- Brings the light of a solar inverter's status lamps out through its floor, and keeps the lamp hole shut against water and potting.
- The hole is 3.0 mm across, in a metal floor 2.5 mm thick. Datum: the floor's inner face.
- The lamps sit on the underside of a circuit board, 4.0 mm above the datum, and stand a little over 0.5 mm out from it.
- It is fitted from inside, before the board. Liquid potting is poured in later and must not creep between lamp and plug.
- Room inside: a 9 mm circle, left free by an insulating film. Outside, the hole opens between cooling fins 4 mm high.
- Outdoors, -40 to 65 °C, IP67.
- 300,000 a year.

One small piece has to pass light, seal a hole and touch the lamps without straining their solder. Clear silicone does all three, and rubber moulding forms it with the parting at the head's shoulder, so nothing is undercut.

The stem is 3.4 mm across in a 3.0 mm hole; this squeeze holds it and keeps water out. Its nose tapers to 2.2 mm to find the hole, and ends 1 mm outside the floor, still 3 mm short of the fin tips.

The head is 6 mm wide, so it overlaps the hole by 1.5 mm all round and stops the plug on the floor. It is 3.5 mm high and leaves 0.5 mm under the board. The lamps are taller than that, so they sink into its soft top, and the potting stays off their faces. Towards the lamps the head narrows to 4.5 mm.

CAD program (OpenSCAD, mm):

```openscad
// Light plug.

$fn = 96;

FLOOR_T = 2.5;
SQUEEZE = 0.4;
STANDOFF = 4;
LIGHT_D = 3;

stem = LIGHT_D + SQUEEZE;
head = STANDOFF - 0.5;

// A solid of revolution about z, from [diameter, z] corners.
module turned(profile) {
    rotate_extrude()
        polygon([for (p = profile) [p[0] / 2, p[1]]]);
}

turned([
    [0, -FLOOR_T - 1],
    [LIGHT_D - 0.8, -FLOOR_T - 1],
    [stem, -FLOOR_T],
    [stem, 0],
    [6, 0],
    [6, 1],
    [4.5, head],
    [0, head]
]);
```
